Forklift tines, 120 mm wide and 40 mm thick, lift a loaded platform cart of 310 kg from the side, and each of the two tines needs a guide right across the frame that takes 1.5 kN upward. The guide passes through both aluminium side rails, which are 82.55 mm high with outer faces 724 mm apart; measured from the rails' underside, the deck lies at 82.55 mm, and drive mounts and control-box supports attach under the guide at 6.35 mm. Two hundred a year are needed, for carts that work on dusty building sites and are often lifted by hurried drivers.

A closed tube guides the tine and also ties the two rails together. I cut it from 6061-T6 box section, 158.75 x 66.675 mm with 4.76 mm walls, and weld it into the rails. At 724 mm long, its ends are flush with their outer faces.

The opening is 149 x 57 mm, which leaves 14.6 mm on each side of a centred tine and 17 mm of height. With its underside at 6.35 mm, the tube ends 9.5 mm below the deck, so the deck doesn't rest on it.

The tine lifts against the roof. If only 100 mm of tube length takes the load, each tine edge bends the roof by 760 N x 14.6 mm / 378 mm³ = 29 MPa, well under the 115 MPa of welded 6061. The thick wall also stiffens the rails where they are cut away for the tube. The mounts below need a flat face, which the section gives without machining.

CAD program (CadQuery, mm):

```python
"""Fork pocket, drawn about its own middle, which lies 39.7 mm above the rails' underside; x runs along the tube."""

import cadquery as cq

WIDTH = 730
RAIL_INSET = 3
POCKET_W = 158.75
POCKET_H = 66.675
POCKET_WALL = 4.76
POCKET_R = 6
RAIL_X = WIDTH / 2 - RAIL_INSET


def box_tube(w, h, length, r, wall):
    outer = cq.Workplane("XY").box(length, w, h).edges("|X").fillet(r)
    inner = cq.Workplane("XY").box(length, w - 2 * wall, h - 2 * wall)
    if r > wall:
        inner = inner.edges("|X").fillet(r - wall)
    return outer.cut(inner)


result = box_tube(POCKET_W, POCKET_H, 2 * RAIL_X, POCKET_R, POCKET_WALL)
```
